The head of a hand grease gun closes the barrel, houses the pump and anchors the lever's link. Datum: the barrel's axis, x rearward from the gasket's seat, y toward the lever, z up.

- Barrel: thread 58.5 × 2, stop bead at x 10.9; gasket 1.5 mm thick.
- Plunger: 8.98 mm, along y at x −10. Its tip runs from y −18.2 to 11.3. Side load up to 0.8 kN at its rivet, which moves from y 45.8 to 75.3. A 9 × 1.5 O-ring wipes it.
- Shut lever: lands on the pump's end at y 38.6, tilted 8.5°.
- Link: 6 mm rivet along z at x −27, y −2.5; cheeks 14.4 mm apart; pull 2.4 kN.
- Outlet: M10 × 1, facing forward. It holds a 5 mm check ball and a 10 mm plug, with 10 mm of thread left.
- Air vent: M10 × 1 taper, facing forward at z 20.
- 400 bar in pump and outlet; at least 1.2 cm³ a stroke.
- Outdoor use; 50,000 a year.

One piece has to join a thread, a pressure bore, a lug and two bosses. At 50,000 a year that is a die casting, in aluminium A380, chromed outside. The fits are then turned, drilled, reamed and tapped.

The pump bore is blind, so it needs no plug. A 6 mm inlet port at y 6 is covered by the plunger, which then pushes 21.2 mm: 63.6 mm² × 21.2 mm = 1.35 cm³. Open, the tip clears the port by 2.3 mm.

Where it holds pressure, the pump's wall is 3.5 mm, and 400 bar gives 77 MPa there. The outlet boss, 15.6 mm round an M10 thread, sees 96 MPa. The alloy yields near 160 MPa.

Casting asks for 1.5° of draft on the pump, lug and web, and a hollow crown. A pocket under the lug keeps the metal even. A 6 mm web braces the outlet boss. A plain relief ahead of the barrel thread lets the tool run out.

The part in FreeCAD (millimetres):

```python
"""Head. Here x = 0 is the front edge of the collar, 3 mm ahead of the gasket's seat, so x is 3 more than in the brief; y and z are the same."""

from math import acos, atan2, cos, radians, sin, sqrt, tan

import FreeCAD as App
import Part
from FreeCAD import Vector

THREAD_D = 58.5
THREAD_L = 9.7
RELIEF_D, RELIEF_W, LEAD_D = 58.9, 3, 59.8  # plain bores behind and before the head's thread
COLLAR_D, COLLAR_L, CROWN_H, HEAD_WALL, PARTING_X, DRAFT = 63.5, 17, 6.5, 3.2, 1.5, 1.5
SEAT_X, GASKET_T, GASKET_BORE, SQUEEZE = 3, 1.5, 51, 0.3
BARREL_X = SEAT_X + GASKET_T - SQUEEZE
BEAD_X = BARREL_X + THREAD_L
PUMP_X, PUMP_D, MOUTH_Y = -7, 16, 39.7
BORE_D, BORE_END, REAM_END, BORE_DRILL, BORE_LEAD_Y, BORE_LEAD_ANGLE = 9, -22, -20.5, 8.7, 37.5, 60
INLET_D, INLET_Y = 6, 6
GLAND_Y = 32
GLAND_D = 11.5
GLAND_W = 2
OUTLET_Y, OUTLET_X, OUTLET_D, OUTLET_ROOT_D = -22.8, -34.5, 15.6, 16.6
PORT_D, PITCH, PORT_THREAD_L, PORT_CHAMFER = 10, 1, 18.5, 0.5  # M10x1, the standard thread of grease pipes and hoses; 10 mm stay free for them
PORT_DRILL = PORT_D - PITCH
LUG_X, LUG_Y, LUG_R, LUG_W, WEB_W = -24, -2.5, 7, 13.8, 6
CORE_X, CORE_L, CORE_W, CORE_TOP = -17, 3.6, 9, 3.5  # a pocket under the lug keeps its walls even
VENT_Z, VENT_BOSS_X, VENT_BOSS_D = 20, -5.5, 14.5
VALVE_X = -14.5
VALVE_HOLE = 3.5
VENT_X = 2.5
RIVET_HOLE = 6.2
LEVER_BELLY = -12
EYE_U = 32.5
EYE_V = -5
LEVER_ANGLE = 8.5
LINK_L = 51
EYE_X = EYE_U * cos(radians(LEVER_ANGLE)) - EYE_V * sin(radians(LEVER_ANGLE))
LINK_ANGLE = acos((PUMP_X - EYE_X - LUG_X) / LINK_L)
PIVOT = Vector(LUG_X + LINK_L * cos(LINK_ANGLE), LUG_Y + LINK_L * sin(LINK_ANGLE), 0)

X, Y, Z = Vector(1, 0, 0), Vector(0, 1, 0), Vector(0, 0, 1)


def polygon(points):
    """The flat face within a closed run of points."""
    return Part.Face(Part.makePolygon(points + [points[0]]))


def arched(points, middle):
    """The flat face within a run of points and an arc from the last, through `middle`, to the first."""
    arc = Part.Arc(points[-1], middle, points[0]).toShape()
    return Part.Face(Part.Wire(Part.makePolygon(points).Edges + [arc]))


def edges(body):
    """The edges of a body, without those that shrink to a point."""
    return [e for e in body.Edges if not e.Degenerated]


def edges_along(prism, axis):
    """The edges of a prism that run along an axis, the frontmost first."""
    found = [e for e in prism.Edges if abs(e.tangentAt(e.FirstParameter).dot(axis)) > 0.999]
    return sorted(found, key=lambda e: e.CenterOfMass.x)


def turned(points, y=0, z=0):
    """The solid of an (x, r) outline about an axis along x."""
    return polygon([Vector(x, y + r, z) for x, r in points]).revolve(Vector(0, y, z), X, 360)


def domed(points):
    """The solid of an (x, r) outline about x; an arc that leaves the axis squarely joins its first and last points."""
    start, (x, r) = points[0], points[-1]
    rise = x - start[0]
    radius = (rise**2 + r**2) / (2 * rise)
    half = atan2(rise, r)
    middle = Vector(start[0] + radius * (1 - cos(half)), radius * sin(half), 0)
    return arched([Vector(px, pr, 0) for px, pr in points], middle).revolve(Vector(0, 0, 0), X, 360)


def cone(r1, r2, length, base, seam=Y):
    """A cone along x from the centre of its base, with its seam on the given side."""
    body = Part.makeCone(r1, r2, length)
    body.Placement = App.Placement(base, App.Rotation(seam, X.cross(seam), X))
    return body


def joined(body, part, radius):
    """Both solids in one, with a fillet along the edges that arise where they meet."""
    old = Part.Compound(edges(body) + edges(part))

    def is_new(edge):
        # off the middle, where a symmetric edge may touch an old one
        first, last = edge.ParameterRange
        point = edge.valueAt(first + 0.4 * (last - first))
        return Part.Vertex(point).distToShape(old)[0] > 1e-3

    both = body.fuse(part).removeSplitter()
    return both.makeFillet(radius, [e for e in edges(both) if is_new(e)])


def drafted(outline, width):
    """A wall of the head that thins toward the front; `width` is taken at the link's rivet."""
    front, back = (width / 2 + (x - LUG_X) * tan(radians(DRAFT)) for x in (OUTLET_X, 0))
    y = COLLAR_D / 2
    wedge = polygon([
        Vector(OUTLET_X, y, -front),
        Vector(0, y, -back),
        Vector(0, y, back),
        Vector(OUTLET_X, y, front),
    ]).extrude(Vector(0, -COLLAR_D, 0))
    wall = outline.common(wedge)
    rims = [e for e in edges(wall) if abs(e.CenterOfMass.z) > 1 and e.CenterOfMass.x < PUMP_X - 1]
    return wall.makeFillet(0.8, rims)


def lug_core():
    reach, foot = (CORE_W - CORE_L) / 2, CORE_TOP - LUG_W
    top_r = CORE_L / 2
    foot_r = top_r + LUG_W * tan(radians(DRAFT))
    y = LUG_Y + reach
    end = polygon([
        Vector(CORE_X, y, CORE_TOP),
        Vector(CORE_X + top_r, y, CORE_TOP),
        Vector(CORE_X + foot_r, y, foot),
        Vector(CORE_X, y, foot),
    ]).revolve(Vector(CORE_X, y, 0), Z, 180)
    middle = polygon([
        Vector(CORE_X - top_r, y, CORE_TOP),
        Vector(CORE_X + top_r, y, CORE_TOP),
        Vector(CORE_X + foot_r, y, foot),
        Vector(CORE_X - foot_r, y, foot),
    ]).extrude(Vector(0, -2 * reach, 0))
    core = middle.multiFuse([end, end.rotated(Vector(CORE_X, LUG_Y, 0), Z, 180)]).removeSplitter()
    return core.makeFillet(0.8, [e for e in edges(core) if e.CenterOfMass.z > CORE_TOP - 0.01])


def head_casting():
    """The head as cast, cored but not yet machined."""
    r, lean, nose = COLLAR_D / 2, tan(radians(DRAFT)), LUG_X - LUG_R
    lug = polygon([  # carries the link
        Vector(PUMP_X, LUG_Y + LUG_R + 3, -LUG_W),
        Vector(nose, LUG_Y + LUG_R - 1.2, -LUG_W),
        Vector(nose, LUG_Y - LUG_R + 0.6, -LUG_W),
        Vector(PUMP_X, LUG_Y - LUG_R - 0.5, -LUG_W),
    ]).extrude(Vector(0, 0, 2 * LUG_W))
    lug = lug.makeFillet(LUG_R - 0.6, edges_along(lug, Z)[:2])
    throat = Vector(LUG_X - 0.5, LUG_Y - LUG_R - 1.5, 0)
    web = polygon([  # braces the outlet
        Vector(PUMP_X, LUG_Y, -WEB_W),
        Vector(nose + 3, LUG_Y, -WEB_W),
        Vector(throat.x, throat.y, -WEB_W),
        Vector(nose - 1, OUTLET_Y, -WEB_W),
        Vector(PUMP_X, OUTLET_Y, -WEB_W),
    ]).extrude(Vector(0, 0, 2 * WEB_W))
    web = web.makeFillet(4, [min(edges_along(web, Z), key=lambda e: (e.CenterOfMass - throat).Length)])

    # under the crown, around the pump and the vent
    hollow = domed([(HEAD_WALL - CROWN_H, 0), (COLLAR_L, 0), (COLLAR_L, GASKET_BORE / 2 + 0.8), (0.9, GASKET_BORE / 2 - 0.2)])
    hollow = hollow.cut(Part.makeCylinder(PUMP_D / 2, COLLAR_D, Vector(PUMP_X, -COLLAR_D / 2, 0), Y))
    hollow = hollow.cut(cone(VENT_BOSS_D / 2 + 1, VENT_BOSS_D / 2, VENT_X - VENT_BOSS_X, Vector(VENT_BOSS_X, 0, VENT_Z), seam=Z))

    # pump cylinder
    front, back = PUMP_D / 2 * (1 - lean), PUMP_D / 2 + (PARTING_X - PUMP_X) * lean
    head = polygon([
        Vector(PUMP_X - PUMP_D / 2, MOUTH_Y, front),
        Vector(PUMP_X - PUMP_D / 2, MOUTH_Y, -front),
        Vector(PARTING_X, MOUTH_Y, -back),
        Vector(PARTING_X, MOUTH_Y, back),
    ]).extrude(Vector(0, OUTLET_Y - MOUTH_Y, 0))
    head = head.makeFillet(PUMP_D / 2 - 0.5, edges_along(head, Y)[:2])

    # outlet boss
    boss = cone(OUTLET_D / 2, OUTLET_ROOT_D / 2, PARTING_X - OUTLET_X, Vector(OUTLET_X, OUTLET_Y, 0), seam=Vector(0, -1, 0))
    head = joined(head, boss, 2)
    for wall in (drafted(lug, LUG_W), drafted(web, WEB_W)):
        head = joined(head, wall, 0.8)

    # collar and crown
    collar = domed([(-CROWN_H, 0), (COLLAR_L, 0), (COLLAR_L, r - 0.8), (COLLAR_L - 0.5, r - 0.3), (0, r)])
    head = joined(head, collar, 1)

    # the collar's edge is rounded, but for where the cylinder passes
    start, end = Vector(-0.6, r - 0.8, 0), Vector(1.1, r + 0.05, 0)
    chord = end - start
    rise = 2.5 - sqrt(2.5**2 - (chord.Length / 2) ** 2)
    middle = (start + end) * 0.5 + Vector(-chord.y, chord.x, 0) * (rise / chord.Length)
    rounding = (
        arched([end, Vector(1.1, r + 1, 0), Vector(-0.6, r + 1, 0), start], middle)
        .revolve(Vector(0, 0, 0), X, 360 - 2 * 18)
        .rotated(Vector(0, 0, 0), X, 18)
    )
    head = head.cut(rounding)
    head = head.makeFillet(0.8, [min(edges(head), key=lambda e: e.CenterOfMass.x)])

    # vent boss
    head = joined(head, cone(VENT_BOSS_D / 2, VENT_BOSS_D / 2 + 1, -VENT_BOSS_X, Vector(VENT_BOSS_X, 0, VENT_Z)), 1)

    # the cylinder's end stops the lever
    lever = (
        Part.makeBox(40, 20, 20, Vector(EYE_U - 20, LEVER_BELLY - 0.1, -10))
        .rotated(Vector(0, 0, 0), Z, LEVER_ANGLE)
        .translated(PIVOT)
    )
    return head.cut(lever).cut(hollow).cut(lug_core())


# gasket seat, relief, barrel thread and the cone that stops the barrel's bead
r, wide, lead, relief = THREAD_D / 2, RELIEF_D / 2, LEAD_D / 2, SEAT_X + RELIEF_W
seat = turned([(SEAT_X, 0), (COLLAR_L, 0), (COLLAR_L, lead), (BEAD_X + lead - r, lead), (BEAD_X, r), (relief, r), (relief, wide), (SEAT_X, wide)])

# pump bore with O-ring groove and lead-in for the plunger
pump_bore = polygon([
    Vector(PUMP_X + radius, y, 0)
    for radius, y in [
        (0, BORE_LEAD_Y + 3),
        (BORE_D / 2 + 3 * tan(radians(BORE_LEAD_ANGLE / 2)), BORE_LEAD_Y + 3),
        (BORE_D / 2, BORE_LEAD_Y),
        (BORE_D / 2, GLAND_Y + GLAND_W / 2),
        (GLAND_D / 2, GLAND_Y + GLAND_W / 2),
        (GLAND_D / 2, GLAND_Y - GLAND_W / 2),
        (BORE_D / 2, GLAND_Y - GLAND_W / 2),
        (BORE_D / 2, REAM_END),
        (BORE_DRILL / 2, REAM_END),
        (BORE_DRILL / 2, BORE_END),
        (0, BORE_END - 0.3 * BORE_DRILL),  # a 118 degree drill
    ]
]).revolve(Vector(PUMP_X, 0, 0), Y, 360)

# outlet thread with countersink, valve room and seat
outlet = turned(
    [
        (OUTLET_X, 0),
        (OUTLET_X, PORT_D / 2 + PORT_CHAMFER),
        (OUTLET_X + PORT_CHAMFER, PORT_D / 2),
        (OUTLET_X + PORT_THREAD_L, PORT_D / 2),
        (OUTLET_X + PORT_THREAD_L, PORT_DRILL / 2),
        (VALVE_X, PORT_DRILL / 2),
        (VALVE_X, VALVE_HOLE / 2),
        (PUMP_X, VALVE_HOLE / 2),
        (PUMP_X, 0),
    ],
    y=OUTLET_Y,
)

# inlet port and vent thread
inlet = Part.makeCylinder(INLET_D / 2, SEAT_X - PUMP_X, Vector(PUMP_X, INLET_Y, 0), X)
vent = turned(
    [
        (VENT_BOSS_X, 0),
        (VENT_BOSS_X, PORT_D / 2 + PORT_CHAMFER),
        (VENT_BOSS_X + PORT_CHAMFER, PORT_D / 2),
        (SEAT_X, PORT_D / 2),
        (SEAT_X, 0),
    ],
    z=VENT_Z,
)

rivet = Part.makeCylinder(RIVET_HOLE / 2, 2 * LUG_W, Vector(LUG_X, LUG_Y, -LUG_W))

result = head_casting().cut(seat).cut(pump_bore).cut(outlet).cut(inlet).cut(vent).cut(rivet).removeSplitter()
Part.show(result)
```
